This housing joins a welding robot's lower arm to its rolling forearm. Datum: elbow axis along y; x forward, z up, mm.

- Elbow reducer: 113 spigot, 133 flange, sixteen M5 on 123, seat y = 62. Its motor: 110 pilot, four M8 on 145, seat y = −22. Grease fills the space between.
- Roll axis: along x at z = 200. Reducer from behind: 106 spigot, 128 flange, twelve M4 on 118, seat x = 96. In front: 125 outside bearing and seal, x = 240 to 265.
- Roll motor's plate: four M4, 36 (y) × 78, centred (−120, 200), seat x = 93.
- Feeder, 4.5 kg: two M8 at x = −26 and 35, y = −16, seat z = 100.
- Two M10 stop buffers: radius 100, 5.5° and 88.5° above x, seat y = 62.
- Zero pins, 6 mm, one for each axis: the lower arm's hole is at x = −25, z = −99, the forearm's at y = 0, z = 130.

Peak elbow torque is 612 N m. Cables enter from +y; covers will follow your openings. Keep it light. IP54; 1,000 yearly.

Two crossing drives, a grease room and a cable space in one light piece call for a cored casting. At 1,000 a year that means sand casting, in A356 treated to T6, with every seat milled afterwards.

The roll drive sits in a barrel 156 mm across with 7 mm walls. At the front it thickens to 15.5 mm round the bearing. That seat is bored to 124.96 mm: 30 K of warming opens aluminium about 0.036 mm more than the steel ring, so a ring of full size only just still grips. A ring may be 0.018 mm under size and would then be 0.014 mm loose, so it goes in with retaining compound.

The elbow reducer and its motor face each other across a round boss, whose closed inside is the grease room. A stop hit at peak torque puts 612 / 0.1 = 6.1 kN on a buffer, so the buffers stand on solid bosses cast in one with the housing. The front buffer's drill point ends at y = 35.5, and the cable space beneath reaches up to y = 37, so a plain core would let the hole break through by 1.5 mm. The core therefore leaves a 20 mm boss round that hole, down to y = 30, with 5.5 mm of metal under the point.

On the +y side a box opens at y = 140 for the cables, with a shelf that backs its gasket. A flat flange behind the barrel takes the belt cover. Pads on top offer M6 threads for accessories.

The part in CadQuery (millimetres):

```python
"""Elbow housing. J3 is the elbow axis, J4 the forearm's roll axis."""

import math
import cadquery as cq

ELBOW_RISE = 200
ORIGIN = (0, 0)
J4_AT = (0, ELBOW_RISE)
DRAFT, STOCK, LEAD_IN = 1.5, 3, 0.5
SEAL_RECESS = 1.5
MOTOR_SEAL = 116
PITCH = {3: 0.5, 4: 0.7, 5: 0.8, 6: 1, 8: 1.25, 10: 1.5, 12: 1.75, 14: 2, 16: 2}
ZERO_PIN = 6
RV25 = dict(circle=123, screw=5, screws=16, spigot=113, spigot_l=20)
SERVO_750 = dict(circle=145, screw=8, pilot=110)
J4_BELT = dict(centres=119.96)
J3_ZERO = (-25, -99)
J3_SEAT, J3_MOTOR = 62, -22
BARREL_R, BARREL_BACK, BARREL_FRONT, ELBOW_WALL = 78, 85, 265, 7
CAP_SEAT = 140
FEEDER_PAD = 100
J4_MOTOR_AT, J4_PLATE_X, J4_MOTOR_X = (-J4_BELT["centres"], ELBOW_RISE), 93, 99
J4_SEAT = 96
J4_BEARING_X = 240
MOTOR_PORT = (124, 66)
PORT_D = 70
PORT_Y = -42
TOP_PADS = (132, 198)
BUFFER_R, BUFFER_ANGLES, J4_ZERO_R = 100, (5.5, 88.5), 70  # the buffers meet a stop block on the lower arm when the elbow has turned 86 or -152 degrees from upright
FEEDER_SCREWS = [(-26, -16), (35, -16)]
PLANES = {"X": "YZ", "Y": "XZ", "Z": "XY"}


def point(axis, level, u=0, v=0):
    return {"X": (level, u, v), "Y": (u, level, v), "Z": (u, v, level)}[axis[-1]]


def sign(way):
    return -1 if way[0] == "-" else 1


def polar(r, angle, at=ORIGIN):
    return at[0] + r * math.cos(math.radians(angle)), at[1] + r * math.sin(math.radians(angle))


def ring(d, count, start=0, at=ORIGIN):
    return [polar(d / 2, start + k * 360 / count, at) for k in range(count)]


def four(u, v, at=ORIGIN):
    return [(at[0] + a * u, at[1] + b * v) for a, b in ((-1, -1), (1, -1), (1, 1), (-1, 1))]


def corners(*points):
    """The outline of a polygon whose corners (u, v, r) are rounded."""
    outline = []
    for a, b, c in zip(points[-1:] + points[:-1], points, points[1:] + points[:1]):
        corner = cq.Vector(b[0], b[1], 0)
        back = (cq.Vector(a[0], a[1], 0) - corner).normalized()
        on = (cq.Vector(c[0], c[1], 0) - corner).normalized()
        r = b[2] if len(b) > 2 else 0
        centre = corner + (back + on) * (r / abs(on.cross(back).z) if r else 0)
        outline.append((centre.x, centre.y, math.copysign(r, on.cross(back).z)))
    return outline


def oblong(u0, u1, v0, v1, r=0):
    return corners((u0, v0, r), (u1, v0, r), (u1, v1, r), (u0, v1, r))


def grown(outline, by):
    return [(u, v, r + by) for u, v, r in outline]


def arcs(outline):
    """Start, middle and end of each arc of an outline."""
    ways = [math.degrees(math.atan2(b[1] - a[1], b[0] - a[0]) - math.acos((a[2] - b[2]) / math.dist(a[:2], b[:2]))) for a, b in zip(outline, outline[1:] + outline[:1])]
    found = []
    for (u, v, r), start, end in zip(outline, ways[-1:] + ways[:-1], ways):
        turn = (end - start) % 360 if r >= 0 else -((start - end) % 360)
        found.append([polar(r, start + turn * f, (u, v)) for f in (0, 0.5, 1)])
    return found


def wire(axis, level, outline):
    path = cq.Workplane(PLANES[axis[-1]], origin=point(axis, level))
    if len(outline) == 1:
        u, v, r = outline[0]
        return path.moveTo(u, v).circle(r)
    spots = arcs(outline)
    path = path.moveTo(*spots[0][0])
    for (start, middle, end), following in zip(spots, spots[1:] + spots[:1]):
        if math.dist(start, end) > 1e-6:
            path = path.threePointArc(middle, end)
        path = path.lineTo(*following[0])
    return path.close()


def rounded(solid, axis, start, end, edge):
    """A solid that runs from one level to another, with its far edge rounded."""
    return solid.faces((">" if end > start else "<") + axis[-1]).edges().fillet(edge) if edge else solid


def slab(axis, outline, start, end, draft=0, edge=0):
    """An outline extruded from one level to another, narrowing by the draft, with its far edge rounded."""
    near = wire(axis, start, outline)
    if draft:
        far = wire(axis, end, grown(outline, -abs(end - start) * math.tan(math.radians(draft))))
        solid = cq.Workplane(obj=cq.Solid.makeLoft([near.val(), far.val()], True))
    else:
        solid = near.extrude(start - end if axis[-1] == "Y" else end - start)  # the XZ plane looks along -Y
    return rounded(solid, axis, start, end, edge)


def cushion(axis, outline, low, parting, high, edge=0):
    """Two drafted slabs, back to back on the mould's parting."""
    return slab(axis, outline, parting, low, DRAFT, edge).union(slab(axis, outline, parting, high, DRAFT, edge))


def boss(axis, at, d, start, end, draft=0, edge=0):
    base, way, high = cq.Vector(*point(axis, start, *at)), cq.Vector(*point(axis, end - start)), abs(end - start)
    if draft:
        solid = cq.Solid.makeCone(d / 2, d / 2 - high * math.tan(math.radians(draft)), high, base, way)
    else:
        solid = cq.Solid.makeCylinder(d / 2, high, base, way)
    return rounded(cq.Workplane(obj=solid), axis, start, end, edge)


def block(x0, x1, y0, y1, z0, z1):
    return cq.Workplane("XY", origin=(x0, y0, z0)).box(x1 - x0, y1 - y0, z1 - z0, centered=False)


def blend(a, b, r):
    """Two bodies joined with a fillet along their seam."""
    old = cq.Compound.makeCompound(a.edges().vals() + b.edges().vals())
    return a.union(b).edges().filter(lambda e: cq.Vertex.makeVertex(*e.positionAt(0.5).toTuple()).distance(old) > 1e-3).fillet(r)


def faced(name, way, level, outline, stock=STOCK + 1):
    return "face", name, way, level + sign(way) * stock, outline, 0, stock


def bored(name, way, level, at, d, depth, fit=False):
    return "seat" if fit else "bore", name, way, level, [at], d, depth


def drilled(name, way, level, places, d, depth, kind):
    return kind, name, way, level, places, d, depth


def tapped(name, way, level, places, m, depth, through=False):
    return "tap through" if through else "tap", name, way, level, places, m, depth


def oblong_ends(places, d):
    return [(*at, d / 2) for at in places]


def tap_drill(m):
    return round(m - PITCH[m], 1)


def spot(way, level, at=ORIGIN):
    """The place of a screw, shaft or unit whose own z points along way."""
    return cq.Plane(origin=point(way, level, *at), xDir=point(way, 0, 1), normal=point(way, sign(way))).location


def hollow(cut):
    """What one machined feature takes away."""
    kind, _, way, level, places, d, depth = cut
    if kind == "face":
        return slab(way, places, level, level - sign(way) * depth).vals()
    low = -depth
    side = [(d, 0), (d, low), (0, low)]
    if kind == "seat":
        side = [(d + 2 * LEAD_IN, 0), (d, -LEAD_IN), *side[1:]]
    if kind in ("tap", "blind ream"):
        core, end = (tap_drill(d), low - 2 * PITCH[d]) if kind == "tap" else (d - 0.2, low - 1)
        side = [*side[:2], (core, low), (core, end), (0, end - core / 2 * math.tan(math.radians(20)))]
    profile = [(0, 0)] + [(across / 2, z) for across, z in side]
    tool = cq.Workplane("XZ").polyline(profile).close().revolve(360, (0, 0, 0), (0, 1, 0)).val()
    return [tool.moved(spot(way, level, at)) for at in places]


def machine(body, cuts):
    return body.cut(cq.Workplane().newObject([solid for cut in cuts for solid in hollow(cut)]))


def case_holes(unit, at=ORIGIN):
    return ring(unit["circle"], unit["screws"], 180 / unit["screws"], at)


def motor_holes(servo, at=ORIGIN):
    return ring(servo["circle"], 4, 45, at)


BOX_OUTLINE = [(134, 243, 33), (114, 133, 25), (202, 158, 48), (205, 231, 45)]
CAP_OUTLINE = [BOX_OUTLINE[0], (60, 178, -33), (94, 122, 21), (119, 101, 21), (162, 91, -18), *BOX_OUTLINE[2:]]
CAP_SCREWS = [(242, 214), (242, 174), (186, 117), (176, 268), (118, 262), (106, 215)]
BELT_OUTLINE = [(*J4_AT, BARREL_R), (*J4_MOTOR_AT, 53)]
BELT_COVER_SCREWS = [*(polar(71.5, a, J4_AT) for a in (30, 90, 270, 330)), (-78, 253), (-78, 147)]
J4_CASE_SCREWS = ring(118, 12, 15, J4_AT)
CAP_CLIP_SCREWS, ELBOW_EARTH, ELBOW_BUFFERS = [(148, 122), (192, 254)], (233, 136), [polar(BUFFER_R, a) for a in BUFFER_ANGLES]
J4_PLATE_SCREWS, PORT_SCREWS = four(18, 39), ring(PORT_D - 13, 4, 45, MOTOR_PORT)
ELBOW_CUTS = [
    faced("J3 case seat", "+Y", J3_SEAT, [(0, 0, 80), *oblong_ends(ELBOW_BUFFERS, 34)]),
    tapped("J3 buffers", "+Y", J3_SEAT, ELBOW_BUFFERS, 10, 22),
    drilled("J3 zero", "+Y", J3_SEAT - 2, [J3_ZERO], ZERO_PIN, J3_SEAT - 2, "ream"),
    bored("J3 spigot", "+Y", J3_SEAT, ORIGIN, RV25["spigot"], RV25["spigot_l"] + 2, fit=True),
    tapped("J3 case", "+Y", J3_SEAT, case_holes(RV25), RV25["screw"], 13),
    faced("cap seat", "+Y", CAP_SEAT, grown(CAP_OUTLINE, 8)),
    tapped("cap", "+Y", CAP_SEAT, CAP_SCREWS, 4, 10),
    tapped("harness clips", "+Y", CAP_SEAT, CAP_CLIP_SCREWS, 6, 12),
    tapped("earth wire", "+Y", CAP_SEAT, [ELBOW_EARTH], 4, 10),
    faced("J3 motor seat", "-Y", J3_MOTOR, oblong(-92, 68, -92, 68, 20), 20),
    bored("J3 motor O-ring", "-Y", J3_MOTOR, ORIGIN, MOTOR_SEAL, SEAL_RECESS),
    bored("J3 motor pilot", "-Y", J3_MOTOR + SEAL_RECESS, ORIGIN, SERVO_750["pilot"], 6.5, fit=True),
    tapped("J3 motor", "-Y", J3_MOTOR, motor_holes(SERVO_750), SERVO_750["screw"], 16),
    faced("port plate seat", "-Y", PORT_Y, [(*MOTOR_PORT, PORT_D / 2 + 3)]),
    tapped("port plate", "-Y", PORT_Y, PORT_SCREWS[:3], 4, 12.5, True),
    tapped("port plate, in the neck's wall", "-Y", PORT_Y, PORT_SCREWS[3:], 4, 11),
    faced("belt cover seat", "-X", BARREL_BACK, grown(BELT_OUTLINE, 2), 8),
    bored("J4 flange room", "-X", BARREL_BACK, J4_AT, 130, J4_SEAT - BARREL_BACK),
    bored("J4 reducer seat", "-X", J4_SEAT, J4_AT, 106, 18, fit=True),
    tapped("J4 reducer", "-X", J4_SEAT, J4_CASE_SCREWS, 4, 10),
    tapped("belt cover", "-X", BARREL_BACK, BELT_COVER_SCREWS, 4, 10),
    tapped("J4 motor plate", "-X", BARREL_BACK, four(*J4_PLATE_SCREWS[2], J4_MOTOR_AT), 4, 15, True),
    faced("J4 motor plate seat", "-Y", -86, oblong(J4_PLATE_X, J4_PLATE_X + 26, 120, 280, 11), 90),
    faced("barrel front", "+X", BARREL_FRONT, [(*J4_AT, BARREL_R + 8)], 8),
    bored("J4 bearing and seal", "+X", BARREL_FRONT, J4_AT, 124.96, BARREL_FRONT - J4_BEARING_X, fit=True),  # a ring of full size still grips when 30 K warmer
    drilled("J4 zero", "+X", BARREL_FRONT, [(0, ELBOW_RISE - J4_ZERO_R)], ZERO_PIN, 8, "blind ream"),
    faced("feeder pad", "+Z", FEEDER_PAD, oblong(-68, 58, -40, 33, 11), 16),
    tapped("feeder bracket", "+Z", FEEDER_PAD, FEEDER_SCREWS, 8, 18),
    faced("accessory pads", "+Z", ELBOW_RISE + BARREL_R + 1, oblong(105, 225, -66, 66, 11)),
    tapped("accessory pads", "+Z", ELBOW_RISE + BARREL_R + 1, [(x, y) for x in TOP_PADS for y in (-44, 44)], 6, 9),
]


def elbow_skin():
    neck = [(0, 0, 81), (238, 142, 18), (236, 190, 18), (116, 190, 18), (72, 112, -22), (-20, 64, 22)]
    barrel = boss("X", J4_AT, 2 * BARREL_R, 40, 300).rotate((0, 0, ELBOW_RISE), (1, 0, ELBOW_RISE), 45)
    skin = (
        blend(barrel, cushion("Y", neck, -40, 0, 46, 15), 8)
        .union(slab("Y", grown(BOX_OUTLINE, 2.7), 0, CAP_SEAT + STOCK, 1.1))  # the cable box, which blends into the barrel and the neck
        .union(slab("Y", grown(CAP_OUTLINE, -0.5), CAP_SEAT - ELBOW_WALL, CAP_SEAT + STOCK))  # its shelf backs the gasket under the cap's tail
        .union(blend(barrel, slab("Y", oblong(130, 252, 135, 262, 30), 0, CAP_SEAT, 1.1), 10).intersect(block(200, BARREL_FRONT, 20, 100, 100, 300)))
        .union(blend(block(90, 220, 44, 46, 90, 180), slab("Y", oblong(112, 192, 106.5, 160, 20), 45, 70, 1.1), 10).intersect(block(90, 220, 46, 70, 90, 130)))
        .cut(slab("X", [(*J4_AT, 79)], 30, BARREL_BACK - STOCK))
        .cut(block(BARREL_FRONT + STOCK, 320, -90, 90, 100, 300))
        .union(slab("X", grown(BELT_OUTLINE, -0.5), BARREL_BACK - STOCK, J4_MOTOR_X + 1))
        .union(boss("Y", ORIGIN, 151, 10, J3_SEAT + STOCK, DRAFT))
        .union(cushion("Y", oblong(-55, 47, 50, FEEDER_PAD + STOCK, 6), -27, 0, 33, 3))
        # J3 stops
        .union(boss("Y", ELBOW_BUFFERS[0], 28, 0, J3_SEAT + STOCK, DRAFT))
        .union(slab("Y", [(0, 60, 26), (*ELBOW_BUFFERS[1], 15)], 0, J3_SEAT + STOCK, DRAFT))
        .union(boss("Y", MOTOR_PORT, PORT_D + 2, -20, PORT_Y - STOCK, 2))
        .union(slab("Y", [(-19, -76, 10), (*J3_ZERO, 8.5)], 0, J3_SEAT - 2, DRAFT, 1.5))  # zero lug
        .cut(slab("Y", oblong(-100, 65, -100, 65, 18), -41, J3_MOTOR - STOCK, 3))
    )
    for x in TOP_PADS:
        pad = cushion("Y", oblong(x - 10.5, x + 10.5, 236, ELBOW_RISE + BARREL_R + 4, 2), -60, 0, 60)
        skin = skin.union(pad.intersect(slab("Z", [(x, -41, 13.5), (x, 41, 13.5)], 240, 290, 3)))
    return skin


def elbow_room():
    room = (
        boss("X", J4_AT, 2 * (BARREL_R - ELBOW_WALL), 112, 232)
        .union(boss("X", J4_AT, 124, BARREL_BACK - STOCK, J4_SEAT - STOCK))
        .union(boss("X", J4_AT, 100, BARREL_BACK, 120))
        .union(boss("X", J4_AT, 118, 230, BARREL_FRONT + STOCK))
        .union(slab("Y", grown(BOX_OUTLINE, -ELBOW_WALL), 10, 124).intersect(block(113, 231, 0, 200, 0, 300)))
    )
    for x in TOP_PADS:
        room = room.union(slab("Z", oblong(x - 4.5, x + 4.5, -35, 35, 4), 250, 273))
    for x in TOP_PADS:
        room = room.cut(boss("Z", (x, 44), 14, 275, 264, edge=3))
    room = (
        room.union(slab("Y", grown(BOX_OUTLINE, -ELBOW_WALL), 80, 124))
        .union(slab("Y", grown(BOX_OUTLINE, -14), 120, CAP_SEAT + STOCK))
    )
    for at in CAP_CLIP_SCREWS:
        room = room.cut(boss("Y", at, 20, 118, 150))
    room = (
        room.cut(boss("Y", ELBOW_EARTH, 13, 126, 150))
        .union(slab("Y", corners((90, 0, 8), (226, 122, 10), (226, 150, 6), (114, 150, 6), (114, 104, 8), (90, 76, 8)), -32, 37))
        .union(
            slab("Y", corners((70, -14), (120, 40), (120, 120), (105, 120, 4), (100, 92, 10), (84, 81, 10), (34, 80, 4), (34, 50)), -13, 37)
            .cut(boss("Y", ORIGIN, 156, -20, 40))
        )
        .union(slab("Y", corners((78, -8, 3), (120, 40), (120, 120), (105, 120, 4), (100, 92, 10), (78, 78, 4)), -32, 0))
        .union(boss("Y", MOTOR_PORT, 44, -20, PORT_Y - STOCK))
        .union(boss("X", J4_MOTOR_AT, 46, BARREL_BACK - STOCK, J4_MOTOR_X + 1))
        # the J3 grease room
        .union(boss("Y", ORIGIN, 104, -40, J3_SEAT + STOCK))
        .union(boss("Y", ORIGIN, 138, -8, 34, edge=4))
        .union(boss("Y", ORIGIN, RV25["spigot"] - 2 * STOCK, 34, J3_SEAT + STOCK))
        .union(slab("Y", oblong(-46, 24, 40, 93, 5), -10, 24))
    )
    for at in motor_holes(SERVO_750):
        room = room.cut(boss("Y", at, 20, -20, 4, edge=3))
    for at in FEEDER_SCREWS:
        room = room.cut(boss("Z", at, 16, 95, 75, edge=3))
    return room.cut(boss("Y", ELBOW_BUFFERS[0], 20, 40, 30, edge=3))  # shuts the front buffer's hole off from the cable space


elbow = machine(elbow_skin().cut(elbow_room()), ELBOW_CUTS)

result = elbow
```
